- Guides a sliding stem inside a vacuum bellows and keeps it from turning. Everything here is in room air.
- Datum: the seat in the bracket; plus is towards the door.
- Bracket and bellows foot: 26 mm bore from 0 to 28 mm. Below the seat is a 41.5 mm well, the only way in.
- Four M4 screws from below on a 33.5 mm circle. A 2.5 mm pin, 16.75 mm off axis, midway between two of the screws and facing a flat of the stem's square, stands out 4.5 mm below the seat; it must not drop out.
- Stem: 20 mm round, with a 16 mm square from -46 to +2 mm retracted. Stroke +30 mm.
- Stock bush 20 x 23 x 25. Bellows 30 mm inside, from 28 mm up; its air must breathe. The stem's hub comes down to 62 mm.
- Worst load: 219 Nm of bending from the stem.
- 400 a year.

The stem's square crosses the seat at both ends of the stroke, so the square hole goes in a flange there, 10 mm thick. The bush goes at the far end of a 60 mm tube, 2 mm short of the hub. The square stops 3 mm below the bush at full stroke. Between centres the two guides are 52.5 mm apart, so 219 Nm loads each with 4.2 kN, or 8 MPa on the bush.

The square slides on bare metal, so the whole part is phosphor bronze, greased. It is turned, then milled. The square's corners have a 2 mm radius for the cutter, and the stem's rounded corners clear them.

The 40.5 mm flange passes the well and takes the four screws. A 2.55 mm keyway in its rim fits the pin. It ends blind inside the flange, which traps the pin.

A 3 mm hole at 31 mm, just below the bush, lets the bellows breathe into the 21 mm bore and out past the square's corners.

The model, in CadQuery:

```python
"""Guide tube. Both guides of the stem in one piece, which comes out on the air side; the square is greased with PFPE."""

from math import cos, radians, sin
import cadquery as cq

PLAY = 0.05  # off the shaft of a locating fit
LEAD = 0.5  # lead-in and edge break
SQUARE = 16
BOSS_Z = 178
WELL_Z = 166
TUBE_D, TUBE_H, TUBE_BORE, VENT_D, VENT_Z = 26, 60, 21, 3, 31
TUBE_FLANGE_D, TUBE_FLANGE_T, SQUARE_R = 40.5, 10, 2
GUIDE_BUSH_D, GUIDE_BUSH_H = 23, 25  # ISO 3547
GUIDE_PCD = 33.5
GUIDE_HOLE = 4.5
GUIDE_PIN_D, GUIDE_PIN_LEN = 2.5, 16  # the pin's axis, in a reamed hole in the bracket, is 1.5 d from the wall of the bracket's 26 mm bore
GUIDE_PIN_Z = BOSS_Z - LEAD - GUIDE_PIN_LEN
KEYWAY_W, KEYWAY_LEN, KEYWAY_DEPTH = GUIDE_PIN_D + PLAY, WELL_Z - GUIDE_PIN_Z, 5.2  # in the rim of the tube's flange
GUIDE_SCREWS = [(GUIDE_PCD / 2 * cos(radians(a)), GUIDE_PCD / 2 * sin(radians(a))) for a in (45, 135, 225, 315)]

flange = cq.Workplane("XY").circle(TUBE_FLANGE_D / 2).extrude(-TUBE_FLANGE_T)
tube = cq.Workplane("XY").circle((TUBE_D - PLAY) / 2).circle(TUBE_BORE / 2).extrude(TUBE_H)
bush = cq.Workplane("XY", origin=(0, 0, TUBE_H)).circle(GUIDE_BUSH_D / 2).extrude(-GUIDE_BUSH_H)
part = flange.union(tube.cut(bush).faces(">Z").edges().chamfer(LEAD))

square = cq.Workplane("XY").rect(SQUARE, SQUARE).extrude(-TUBE_FLANGE_T).edges("|Z").fillet(SQUARE_R)
screws = cq.Workplane("XY").pushPoints(GUIDE_SCREWS).circle(GUIDE_HOLE / 2).extrude(-TUBE_FLANGE_T)

# the guide pin in this keyway sets the door's direction; its blind end keeps the pin in
keyway = (
    cq.Workplane("YZ", origin=(-TUBE_FLANGE_D / 2, 0, 0))
    .slot2D(2 * KEYWAY_LEN + KEYWAY_W, KEYWAY_W, 90)
    .extrude(KEYWAY_DEPTH)
)

# the bellows breathes through here
vent = cq.Workplane("YZ", origin=(-TUBE_D / 2, 0, VENT_Z)).circle(VENT_D / 2).extrude(TUBE_D / 4)

result = part.cut(square).cut(screws).cut(keyway).cut(vent)
```
